Design the small gear of a two-gear cluster that turns on a fixed pin. A larger wheel drives it, and it drives the output wheel. Heights are from the pin's collar, on which the cluster runs.

- Pin: hardened, Ø1.96 mm; a fixed boss faces the cluster at 6.5 mm. End play 0.2 mm.
- Driving wheel: bore Ø6 mm, from 0 to 2.5 mm; it must turn with this gear.
- Output wheel: 39 teeth, module 0.5, 20°, shift -0.55, from 3.0 to 6.2 mm, on an axis 13.75 mm away.
- Ratio to it: 2.44 to 1.
- Torque: 58 mN·m lasting, 325 mN·m in a stall, both ways. The pin then carries up to 140 N.
- Up to 500 rpm, greased.
- One per drive, 20,000 drives a year.

The job is to pass 325 mN·m from a pressed-on wheel to 16 teeth, and to run on a 2 mm pin. One piece of 42CrMo4 at 30 HRC does both; it is turned, knurled, reamed and hobbed without later hardening.

The wheel sits on a spigot Ø6.03 × 2.5, where a stall pulls with 0.325 / 0.003 = 108 N; hence the knurl. The spigot is smaller than the teeth's Ø7.3 root, so the hob runs out freely and the wheel gets a shoulder.

A shift of +0.55 matches the output wheel's and thickens the teeth. They are 3.8 wide, from 2.5 to 6.3, which spans the output wheel's 3.0 to 6.2. The whole is 6.3 long, which leaves the 0.2 end play.

The Ø2 H7 bore runs the full length on the pin: 140 / (2 × 6) = 12 MPa in a stall.

The part in CadQuery (millimetres):

```python
"""Third pinion."""

import math
import cadquery as cq

FINE_LEAD_IN = 0.15  # on holes of 3 and less
EDGE_R = 0.2
PIN_D = 2  # nominal; the shank in the bore is 1.96
PRESS = 0.03
STAGE_3 = (0.5, 16, 39, 0.55)
PRESSURE_ANGLE = 20
BACKLASH = 0.03
SECOND_WHEEL_W = 2.5
THIRD_PINION_W = 3.8
SECOND_WHEEL_BORE = 6
CLUSTER_BORE = PIN_D  # H7; runs greased on the pin with 0.04 of play, of which the wheel's press takes about 0.01


def polar(radius, angle, centre=(0, 0)):
    return centre[0] + radius * math.cos(math.radians(angle)), centre[1] + radius * math.sin(math.radians(angle))


def pinion_of(stage):
    return stage[0], stage[1], stage[3]


def tip_diameter(module, teeth, shift):
    return module * (teeth + 2 + 2 * shift)


def tooth_outline(module, teeth, shift, z=0):
    """Involute spur teeth with round roots; one tooth points along +X."""
    pressure = math.radians(PRESSURE_ANGLE)
    base = module * teeth / 2 * math.cos(pressure)
    tip = tip_diameter(module, teeth, shift) / 2
    root = tip - 2.25 * module
    foot = root + module / 5

    def half_angle(radius):
        roll = math.acos(min(1, base / radius))
        at_pitch = (math.pi / 2 + 2 * shift * math.tan(pressure) - BACKLASH / module) / teeth
        return math.degrees(at_pitch + math.tan(pressure) - pressure - math.tan(roll) + roll)

    radii = [base + (tip - base) * (k / 5) ** 1.5 for k in range(6)]
    step = 360 / teeth
    outline = cq.Workplane("XY").workplane(offset=z).moveTo(*polar(foot, -half_angle(foot)))
    for k in range(teeth):
        middle = k * step
        rising = [polar(r, middle - half_angle(r)) for r in radii]
        falling = [polar(r, middle + half_angle(r)) for r in reversed(radii)]
        outline = (
            outline.lineTo(*rising[0])
            .spline(rising[1:], includeCurrent=True)
            .threePointArc(polar(tip, middle), falling[0])
            .spline(falling[1:], includeCurrent=True)
            .lineTo(*polar(foot, middle + half_angle(foot)))
            .threePointArc(polar(root, middle + step / 2), polar(foot, middle + step - half_angle(foot)))
        )
    return outline.close()


teeth = pinion_of(STAGE_3)
width = THIRD_PINION_W
wheel_bore = SECOND_WHEEL_BORE
wheel_width = SECOND_WHEEL_W

pinion = (
    cq.Workplane("XY")
    .circle((wheel_bore + PRESS) / 2)
    .extrude(wheel_width)
    .faces("<Z")
    .edges()
    .chamfer(EDGE_R)
    .union(tooth_outline(*teeth, z=wheel_width).extrude(width))
    .faces(">Z")
    .workplane(origin=(0, 0, 0))
    .hole(CLUSTER_BORE)
)
pinion = (
    pinion.faces("<Z or >Z")
    .edges("%CIRCLE")
    .filter(lambda e: abs(2 * e.radius() - CLUSTER_BORE) < 1e-3)
    .chamfer(FINE_LEAD_IN)
)

result = pinion
```
